Cables run up inside the aluminium columns of a robot and would chafe on the sawn ends. Each end needs a protective edge, so 12,000 pieces are wanted a year.

- The column is 60 x 21 mm outside, with corner radii of 1 mm on its inner face and 3 mm on its outer face.
- Its hollow is 52 x 10.5 mm with 1 mm corners. The walls are 8 mm on the inner face, 2.5 mm on the outer face and 4 mm at the sides.
- Up to two 3.5 mm cables, or one 6 mm bundle, pass through and bend sharply over the edge.
- Other parts lie flat against the column's inner face at both ends, so nothing may stand out past its outline.
- It must go in by hand, without tools or glue, and stay in while cables are pulled.

A soft plug with a rim covers the sawn edge completely. I mould it in TPE, which gives as it is pressed in and is kind to cable jackets.

The rim is 2 mm thick and has exactly the column's outline, so the parts on the inner face still lie flat. The plug reaches 6 mm into the hollow. At its root it is 52.2 x 10.7, which is only 0.2 mm more than the hollow each way. That alone wouldn't surely hold it: an extruded hollow can come out 0.2 mm over size, which would leave no grip at all, and a pulled cable would then take the plug along. So two lips run all round the plug, 0.5 mm high and sloped toward the tip. They measure 53.2 x 11.7, so even such a hollow overlaps them by 0.5 mm on every side. TPE is soft enough to strip them from the mould, once the core is out and the walls can fold inward. One degree of taper brings its tip down to the hollow's size, which lets it start by hand and also frees it from the mould.

The passage is about 49 x 7.4 mm at its narrow end, enough for the 6 mm bundle. The lips can bow its long walls inward, but these are soft and give way to the bundle. Its mouth is rounded to 1.5 mm where the cables bend over it.

The model, in CadQuery:

```python
"""Column liner. A soft bush in a column's end, z = 0, which keeps the cables off the sawn edge."""

import cadquery as cq

COLUMN_W, COLUMN_T, COLUMN_SIDE, COLUMN_WALL, COLUMN_WEB = 60, 21, 4, 2.5, 8  # extrusion
LINER_T, LINER_L, LINER_RIM = 1.4, 6, 2  # in the ends of the columns
LINER_LIP, LINER_LIPS = 0.5, (1, 3.5)  # height of the lips that hold it, and how deep in the column they start

# hollow of the extrusion, across x and y
size_x, size_y = COLUMN_W - 2 * COLUMN_SIDE, COLUMN_T - COLUMN_WALL - COLUMN_WEB
middle = (COLUMN_WEB + COLUMN_T - COLUMN_WALL) / 2


def plug(z, grow, radius, length, taper):
    """A tapered plug from height z, larger than the hollow by grow in width and depth."""
    section = cq.Sketch().rect(size_x + grow, size_y + grow).vertices().fillet(radius)
    return cq.Workplane("XY", origin=(0, middle, z)).placeSketch(section).extrude(length, taper=taper)


liner = (
    cq.Workplane("XY", origin=(0, 0, -LINER_RIM))
    .box(COLUMN_W, COLUMN_T, LINER_RIM, centered=(True, False, False))
    .edges("|Z and <Y").fillet(1)
    .edges("|Z and >Y").fillet(3)
    .union(plug(0, 0.2, 1.1, LINER_L, 1))
)
for z in LINER_LIPS:  # square toward the rim, sloped toward the tip
    liner = liner.union(plug(z, 0.2 + 2 * LINER_LIP, 1.1 + LINER_LIP, 1.5, 25))
liner = liner.cut(plug(-LINER_RIM, -2 * LINER_T, 1, LINER_RIM + LINER_L, 1))

mouth = liner.faces("<Z").val().innerWires()[0].Edges()
result = liner.newObject(mouth).fillet(1.5)
```
